Inner half of a toy robot's wheel gearbox. Datum: output axis, x toward the motor, z = 0 at the joint with the outer half; room down to z = -10. It holds:

- frame pins, 4.9 mm, ribs to 5.08, at (0, ±15) and (30, ±15)
- the wheel axle of 30% glass-filled nylon, 4.8 mm, turning at (-20, 0)
- the stub of the output gear, of the same nylon, 3.8 mm tapering to 3.5 at z = -8.2
- fixed 2 × 16 mm gear pins at (9.97, 4.65), (15.85, -4.65), (25.82, 0); undersides of their gears at z = 0.85, -1.85, -5; gears up to 17 mm across
- a motor 20.1 × 15.1 × 25 mm from x = 40, axis on the joint, end bosses 6.1 mm; behind it an encoder 26 mm wide, to x = 71
- a lead's strain relief, waist 4 × 9 mm, in a rear flank

A held wheel loads the teeth with 31 N. Greased, indoors. 60,000 a year.

Nylon shafts turn in this half, so I mould it in acetal and let the case be the bearing. The glass in them wears acetal faster than plain nylon would, so both bores must be greased. Every bore lies along z, which allows a straight pull with no slides. Walls are 1.6 mm, and the half is 9.95 mm deep.

The axle's bore is 5.0 mm at the outer face and opens by draft toward the joint, so the axle bears at the outer end, where the span is longest. Posts rise to 0.15 mm below each gear, and 1.96 mm holes grip the pins. The third pin has only about 2 mm of grip, because its gear lies so low; the outer half must steady its far end.

Ribs 1.3 mm thick cradle the motor, and two more stop it endways. Four 4.5 mm bosses take 2.2 mm thread-forming screws in 1.76 mm pilots. They stand 1 mm above the joint and so locate the other half. Each rear flank has half a notch: one traps the lead's relief, the other airs the motor.

CAD program (build123d, mm):

```python
"""Motor case."""

import functools
import math
from build123d import *

PITCH = 10
HALF = PITCH / 2
PLAY = 0.05  # by which each face stands inside its cell
HOLE = 5
SEAT = 6.6  # counterbore for a pin's collar or lip
SEAT_DEPTH = 0.9
SOCKET = 8.9  # boss round a pin hole in a panel or case
DRAFT = 0.7
BORE_DRAFT = 0.55  # the least, so that a pin's ribs bear up to the mouths of a beam's hole
WALL = 1.6
RIB = 1.3
AXLE = 4.8  # cross axle
PILOT = 1.76
BOSS = 4.5
SPIGOT = 1
LEAD_WAIST = 9, 4  # of the strain relief that is moulded on a motor's lead
DRIVE_TEETH = 12, 20  # on the motor; on the wheel
DRIVE_MODULE = 1.25
MOTOR_OUTLINE = [(-24.8, 3), (-2, 20), (53, 20), (73.6, 14)]
MOTOR_CORNER = 4
MOTOR_FACE = PITCH - PLAY
MOTOR_FLOOR = MOTOR_FACE - WALL
MOTOR_SOCKETS = [(x, y) for x in (0, 30) for y in (-15, 15)]
MOTOR_SCREWS = [(20.4, 15), (9.6, -15), (48, 15), (48, -15)]
WHEEL_BEARING = -DRIVE_MODULE * sum(DRIVE_TEETH) / 2, 0
STUB = 3.8
RUN = 0.2  # play of a moulded journal
MODULE = 0.5
PINION_TEETH = 12
WHEEL_TEETH = 32
CENTRES = MODULE * (PINION_TEETH + WHEEL_TEETH) / 2
TRAIN_ANGLE = 25
GEAR_PIN = 2, 16
GEAR_POST = 4.1
END_PLAY = 0.15
CROWN_BACK = -5
GEAR_LEVELS = 0.85, -1.85, CROWN_BACK  # undersides, from the output toward the motor; wheels pass 0.7 apart and 0.85 over the crown, against 0.6 of float and tilt
CAN_AT = 40
CAN = 20.1, 15.1, 25  # size 130: diameter, flats, length
CAN_BOSS = 6.1, 1.5
CRADLES = 42.5, 58
LEAD_AT = 8  # along the sloping wall at the rear
CUT = Mode.SUBTRACT


def slope(height, degrees=DRAFT):
    return height * math.tan(math.radians(degrees))


def polar(length, degrees, start=(0, 0)):
    return start[0] + length * math.cos(math.radians(degrees)), start[1] + length * math.sin(math.radians(degrees))


def turned(*points):
    """A body of revolution about Z through (radius, z) points."""
    with BuildPart() as body:
        with BuildSketch(Plane.XZ):
            Polygon(*points, align=None)
        revolve(axis=Axis.Z)
    return body.part


def ring(inner, outer, low, high):
    return turned((inner / 2, low), (outer / 2, low), (outer / 2, high), (inner / 2, high))


def cone(d, root, tip):
    """A drafted round, d across at z = root and narrower toward z = tip."""
    return turned((0, root), (d / 2, root), (d / 2 - slope(abs(tip - root)), tip), (0, tip))


def rounded(width, height, corner=0, grow=0.0):
    with BuildSketch() as outline:
        if corner:
            RectangleRounded(width + 2 * grow, height + 2 * grow, max(corner + grow, 0.5))
        else:
            Rectangle(width + 2 * grow, height + 2 * grow)
    return outline.sketch


def drafted(outline, root, tip, edge=0.0, degrees=DRAFT):
    """The outline at z = root, drawn in by the draft toward z = tip, where its edge is rounded."""
    with BuildPart() as body:
        extrude(outline, abs(tip - root), taper=degrees)
        if edge > 0:
            fillet(body.faces().sort_by(Axis.Z)[-1].edges(), edge)
    return Pos(Z=root) * (body.part if tip > root else body.part.mirror(Plane.XY))


@functools.cache
def pin_hole(sunk=0.5):
    """The hole through one cell, along Z, counterbored at both ends; the upper counterbore runs on by sunk."""
    step = HALF - SEAT_DEPTH
    lower, upper = [[(HOLE / 2 + slope(step, BORE_DRAFT), way * step), (SEAT / 2, way * step), (SEAT / 2 + slope(end - step), way * end), (0, way * end)]
                    for way, end in ((-1, HALF + 0.5), (1, HALF + sunk))]
    return turned(*reversed(lower), (HOLE / 2, 0), *upper)


def screw_boss(root, tip):
    return cone(BOSS + 2 * slope(abs(tip - root)), root, tip)


ZIG = polar(CENTRES, TRAIN_ANGLE)
ZAG = ZIG[0] + math.sqrt(CENTRES ** 2 - 4 * ZIG[1] ** 2), -ZIG[1]
GEAR_AXES = ZIG, ZAG, polar(CENTRES, TRAIN_ANGLE, ZAG)
GEAR_PIN_AT = MOTOR_FLOOR + 0.4 - GEAR_PIN[1]
CAN_PLANE = Plane((CAN_AT, 0, 0), x_dir=(0, 1, 0), z_dir=(-1, 0, 0))


def lead_notch(side):
    """The middle of the sloping wall where the lead leaves, x along it and y outward. There is one on each side; the one without a lead airs the motor."""
    (x0, y0), (x1, y1) = MOTOR_OUTLINE[-2:]
    return Rot(X=90 - 90 * side) * Pos(x0, y0) * Rot(Z=math.degrees(math.atan2(y1 - y0, x1 - x0))) * Pos(LEAD_AT, -WALL / 2)


def lead_gaps(side):
    """The halves of both notches in case (-1) or lid (1)."""
    return [lead_notch(way) * drafted(rounded(LEAD_WAIST[1] + 0.15, 2 * WALL), 0, way * side * LEAD_WAIST[0] / 2) for way in (-1, 1)]


def motor_form(side, inset=0.0):
    with BuildSketch() as outline:
        Polygon(*[(x, -y) for x, y in MOTOR_OUTLINE], *reversed(MOTOR_OUTLINE), align=None)
        fillet(outline.vertices(), MOTOR_CORNER)
        if inset:
            offset(amount=-inset)
    return drafted(outline.sketch, -side * bool(inset), side * (MOTOR_FACE - inset), 1.2 - inset)


def can_section(grow=0.0):
    with BuildSketch() as section:
        Circle(CAN[0] / 2 + grow)
        Rectangle(2 * CAN[0], CAN[1] + 2 * grow, mode=Mode.INTERSECT)
    return section.sketch


def motor_half(side):
    """What case (-1) and lid (1) have alike: shell, pin sockets, wheel bearing, the can's cradle and the lead's notches."""
    root = side * (MOTOR_FLOOR + 0.2)
    with BuildPart() as cradle:
        with Locations(*[(x, 0) for x in CRADLES]):
            add(drafted(rounded(RIB, CAN[0] + 4), root, 0))
        with Locations((CAN_AT - RIB / 2, 0), (CAN_AT + CAN[2] + END_PLAY + RIB / 2, 0)):
            add(drafted(rounded(RIB, CAN_BOSS[0] + 4), root, 0))
        extrude(CAN_PLANE * can_section(0.02), -CAN[2], mode=CUT)
        with Locations(CAN_PLANE):
            Cylinder(CAN_BOSS[0] / 2 + 0.03, 3 * CAN[2], mode=CUT)
    with BuildPart() as half:
        add(motor_form(side))
        add(motor_form(side, WALL), mode=CUT)
        add(cradle.part)
        with Locations(*MOTOR_SOCKETS, WHEEL_BEARING):
            add(cone(SOCKET, root, 0))
        with Locations(*[(x, y, side * HALF) for x, y in MOTOR_SOCKETS]):
            add(pin_hole(), mode=CUT)
        add(lead_gaps(side), mode=CUT)
    return half.part


root = -MOTOR_FLOOR - 0.2
with BuildPart() as case:
    add(motor_half(-1))
    add(cone(STUB + 3, root, -4))
    add(cone(STUB + RUN - slope(PITCH), -4, -MOTOR_FLOOR), mode=CUT)
    for axis, level in zip(GEAR_AXES, GEAR_LEVELS):
        with Locations(axis):
            add(cone(GEAR_POST + slope(level - root), root, level - END_PLAY))
            add(ring(0, GEAR_PIN[0] - 0.04, GEAR_PIN_AT, level), mode=CUT)
    with Locations(*MOTOR_SCREWS):
        add(screw_boss(root, SPIGOT))
        add(cone(PILOT, SPIGOT, -MOTOR_FLOOR), mode=CUT)
    with Locations(WHEEL_BEARING):
        add(cone(AXLE + RUN + 2 * slope(PITCH), 0, -PITCH), mode=CUT)

result = case.part
```
